Design the lid for a motor's terminal box, which electricians open for connection and inspection.

- Box: 172 x 132 mm outside, made of 1.5 mm sheet steel. Its upper edge is the datum.
- In its corners stand four metal stops, 6 mm across and 2 mm above the edge, with M4 threads on a 160 x 120 mm pattern. A soft gasket lies on the edge and is pressed to the stops' height.
- Screws have spring washers 7.6 mm across.
- Splashing water from any side must not strike the gasket directly.
- The lid must be earthed through its fixing, since live terminals lie below it.
- Nothing may stand more than 15 mm above the box's edge, screw heads included.
- It has to go on and off by hand, without prising.
- Yearly need: 1,500.

Sheet steel of 1.5 mm, laser-cut and folded, needs no tool of its own at this volume, and matches the box.

A flat plate would leave the gasket's edge open to splashes. The four sides are therefore folded down into a lip 7 mm high. With the lid on its stops, the lip reaches 3.5 mm below the box's edge and shields the joint. It also stiffens the plate between the screws.

The lid is 176 x 136 mm outside. That leaves 0.5 mm between lip and box on every side, enough for paint and folding tolerance, so it lifts off by hand.

Four 4.5 mm holes match the threads. They are small enough for the 6 mm stops to bear on the sheet around them. The screws' seats are masked when the lid is painted, so bare metal earths it. Screw heads end about 8 mm above the box's edge.

The part in OpenSCAD (millimetres):

```openscad
// Lid. Built as it is folded, with its lip up.

$fn = 96;

CLEARANCE = 4.5;  // M4
BOX_L = 172;
BOX_W = 132;
BOX_T = 1.5;
SEAM_GAP = 0.2;
POST = 9;
LID_L = 176;
LID_W = 136;
LID_H = 7;
LID_BEND_R = 1;
LID_PITCH = [BOX_L - 2 * BOX_T - POST, BOX_W - 2 * BOX_T - POST];
eps = 0.01;

module rounded_rectangle(length, width, radius) {
    offset(r = radius)
        square([length - 2 * radius, width - 2 * radius], center = true);
}

module folded_profile(across, height, radius) {
    difference() {
        translate([0, height]) difference() {
            rounded_rectangle(across, 2 * height, radius + BOX_T);
            rounded_rectangle(across - 2 * BOX_T, 2 * (height - BOX_T), radius);
        }
        translate([-across / 2 - eps, height])
            square([across + 2 * eps, height + eps]);
    }
}

// A sheet with four sides folded up; the long sides lap the ends of the short ones.
module folded_tray(length, width, height, radius) {
    // Seams and corner reliefs are welded shut and dressed; they are drawn open
    bend = radius + BOX_T;
    relief = BOX_T / 2;

    rotate([90, 0, 90])
        linear_extrude(length - 2 * bend, center = true)
            folded_profile(width, height, radius);
    rotate([90, 0, 0])
        linear_extrude(width - 2 * bend, center = true)
            folded_profile(length, height, radius);

    translate([0, 0, bend + relief])
        linear_extrude(height - bend - relief) {
            for (y = [-1, 1])
                translate([0, y * (width - BOX_T) / 2])
                    square([length, BOX_T], center = true);
            for (x = [-1, 1])
                translate([x * (length - BOX_T) / 2, 0])
                    square([BOX_T, width - 2 * BOX_T - 2 * SEAM_GAP], center = true);
        }
}

difference() {
    folded_tray(LID_L, LID_W, LID_H, LID_BEND_R);
    for (x = [-1, 1], y = [-1, 1])
        translate([x * LID_PITCH[0] / 2, y * LID_PITCH[1] / 2, -eps])
            cylinder(d = CLEARANCE, h = LID_H + 2 * eps);
}
```
